The base of a wafer prealigner holds a belt drive, valves and wiring, and is open along both long sides. This part closes one side, so that dirt from the drive stays inside.

Sizes in mm from the middle of the side, at the mounting face:
- The opening is 272 long and 65 high. A post stands at each end, reaching out to ±170, and a 12 thick deck lies on top, up to 77. Posts and deck are flush.
- The base's corners are rounded from ±161 outward.
- The posts have M4 threads at ±144, 38 up.
- The part must never reach below the mounting face, or it would hold the posts off it.
- It carries no load but its own weight.
- It comes off with a screwdriver, and is wiped with isopropanol in a cleanroom.
- Needed: 600 a year, two for each prealigner.

Posts and deck give a flat frame on three sides of the opening, so a flat sheet closes it without folds. It is laser cut from 1 mm stainless steel 304, brushed and passivated. Bare stainless stands wiping and has no coating to chip in a cleanroom.

At 300 mm long, the sheet laps each post by 14 mm and ends 11 mm before the rounded corners, so it lies flat over its whole length. It is 74.5 mm high and laps the deck's edge by just over 10 mm. The deck thus backs the long top edge between the two screws.

The lower edge hangs 0.75 mm above the mounting face. M4 screws measure only 3.84 to 3.98 mm over their threads, so the 4.5 mm holes let the sheet sink by 0.26 to 0.33 mm. A sheet 75.5 mm high would hang only 0.25 mm up: its edge could thus stand up to 0.08 mm below the posts, and errors of cutting and drilling would add to that. The height of 74.5 mm leaves 0.42 mm for those errors, and the sheet still laps the deck by 10.25 mm. The holes lie at half height, so the cover fits either way up. Its corners are rounded to 2 mm.

CAD program (CadQuery, mm):

```python
"""Long cover, lying flat. The origin is the middle of its back, 38 above the mounting face; y points up and z outward when fitted."""

import cadquery as cq

BOTH = (-1, 1)
CLEAR = {2: 2.4, 2.5: 2.9, 3: 3.4, 4: 4.5, 5: 5.5, 8: 9}
SHEET = 1
SHEET_CORNER = 2
COVER_H = 74.5  # hangs 0.75 above the mounting face, as it can sink 0.33 on its screws
LONG_COVER = 300
LONG_SCREW = 144

length = LONG_COVER
height = COVER_H
screw = LONG_SCREW
radius = SHEET_CORNER
size = 4

cover = (
    cq.Workplane("XY")
    .rect(length, height)
    .extrude(SHEET)
    .edges("|Z")
    .fillet(radius)
    .faces(">Z")
    .workplane(origin=(0, 0, SHEET))
    .pushPoints([(s * screw, 0) for s in BOTH])
    .hole(CLEAR[size])
)

result = cover
```
